The middle gear of a small bevel differential turns slowly, up to 20° each way, on a 19.91 mm steel shaft that needs a bearing in an aluminium block 30 mm thick with a 25 mm bore. The gear's 44 mm hub ends 3 mm short of the block's near face, and a 23 mm shoulder on the shaft follows just beyond the far face. At full load the gear pulls the shaft sideways with 3.1 kN, 27 mm in front of the near face, and pushes toward the block with 0.8 kN. Two bearings a year are needed, greased at assembly, inside a closed body.

The motion is slow and short but the load is high and overhung, which suits a plain bush better than balls that rock over the same spots. I turn it from phosphor bronze. Its bore is 20 mm before pressing, and the 25.04 mm outside is a press fit in the block.

Length matters most, because the load tilts the shaft. Over 33 mm, the mean pressure is 3100 / (20 × 33) = 4.7 MPa, but the tilt of about 125 Nm adds 34 MPa at the edge. So the bush uses the block's full 30 mm and the flange as well.

The flange is 34 mm across and 2.9 mm thick, and fills the gap behind the gear except for 0.09 mm. It takes the thrust at about 1.5 MPa, and keeps the steel hub off the aluminium.

CAD program (FreeCAD, mm):

```python
"""Idler bush: z runs along the shaft from the differential's centre, so the block's near face is at z = 53."""

import FreeCAD as App
import Part
from FreeCAD import Vector

PRESS = 0.04
JOURNAL = 0.09  # the gap between gear and flange; also the shaft's play in the bore, of which pressing the bush in takes 0.03
MITRE_BACK = 50
IDLER_FROM, IDLER_T, IDLER_SEAT = 53, 30, 25
IDLER_TO = IDLER_FROM + IDLER_T

start = MITRE_BACK + JOURNAL
flange = 34 / 2
seat = (IDLER_SEAT + PRESS) / 2
bore = 20 / 2
edge = 0.3

# The (r, z) corners up the outside and back down the bore, with the edges chamfered
points = [
    (flange - edge, start),
    (flange, start + edge),
    (flange, IDLER_FROM - edge),
    (flange - edge, IDLER_FROM),
    (seat, IDLER_FROM),
    (seat, IDLER_TO - edge),
    (seat - edge, IDLER_TO),
    (bore + edge, IDLER_TO),
    (bore, IDLER_TO - edge),
    (bore, start + edge),
    (bore + edge, start),
]
section = Part.Face(Part.makePolygon([Vector(r, 0, z) for r, z in points + points[:1]]))

result = section.revolve(Vector(0, 0, 0), Vector(0, 0, 1), 360)
Part.show(result)
```
